A trainer replaces a bicycle's rear wheel. Its axle ends are plain faces with a hole, and a quick-release frame needs something there to sit on. One loose piece must serve either end.

Depths from the end face, positive into the trainer:
- Left end: 14.2 mm bore to 5 mm; a hexagon, 12.2 mm across flats, to 12 mm; 12.2 mm round to 13 mm; a wider gap; 12.2 mm round again from 17 mm.
- Right end: 14.2 mm bore to 2.7 mm, 15 mm or wider to 5 mm, then 12.2 mm round.
- Dropout: 10 mm slot, at least 6 mm thick, bearing on the end face itself.
- Skewer: 5 mm, right through, clamping on the dropout's outside.

The rider fits it by hand. It may see 1,000 N down from one dropout. Two go with each trainer, 20,000 a year.

The piece has to fill the slot, sit centred in two different ends and let the skewer through. All of that is round, so it is turned from 6061-T6 bar, which doesn't rust when the rider leaves it in a damp bag.

The stub is 9.9 mm across and 5 mm long. It stays below a 6 mm dropout, so the skewer clamps the frame and not the adapter. 1,000 N on 9.9 x 5 mm is 20 MPa.

Behind it a 14.1 mm pilot, 4.5 mm long, centres in the recess with 0.1 mm of play. It is shorter than the 5 mm recess, so it never holds the dropout off the end face. The pilot alone could tilt by more than a degree, so a 12.1 mm plug carries on to 18 mm deep, where it reaches the round bore of the left end too.

The hole is 5.2 mm, and the leading edges are chamfered 0.3 mm for fitting by hand.

The model, in FreeCAD:

```python
"""Dropout adapter 130. Z runs into the trainer from the stub's outer end; the trainer's end face is at Z = 5."""

import FreeCAD as App
import Part
from FreeCAD import Vector

BREAK = 0.3
SNUG = 0.1
AXLE_BORE = 12.2
RECESS_D = 14.2
PILOT_L = 4.5
STUB_D, STUB_L, SKEWER_BORE, PLUG_L = 10, 5, 5.2, 18  # for 10 mm dropout slots and a 5 mm skewer

stub, pilot, plug = STUB_D - SNUG, RECESS_D - SNUG, AXLE_BORE - SNUG

shoulder = STUB_L + PILOT_L
end = STUB_L + PLUG_L

# Half section as (radius, Z)
section = [
    (SKEWER_BORE / 2, 0),
    (stub / 2 - BREAK, 0),
    (stub / 2, BREAK),
    (stub / 2, STUB_L),
    (pilot / 2, STUB_L),
    (pilot / 2, shoulder - BREAK),
    (pilot / 2 - BREAK, shoulder),
    (plug / 2, shoulder),
    (plug / 2, end - BREAK),
    (plug / 2 - BREAK, end),
    (SKEWER_BORE / 2, end),
]
profile = Part.makePolygon([Vector(r, 0, z) for r, z in section + section[:1]])
adapter = Part.Face(profile).revolve(Vector(0, 0, 0), Vector(0, 0, 1), 360)

result = adapter
Part.show(result)
```
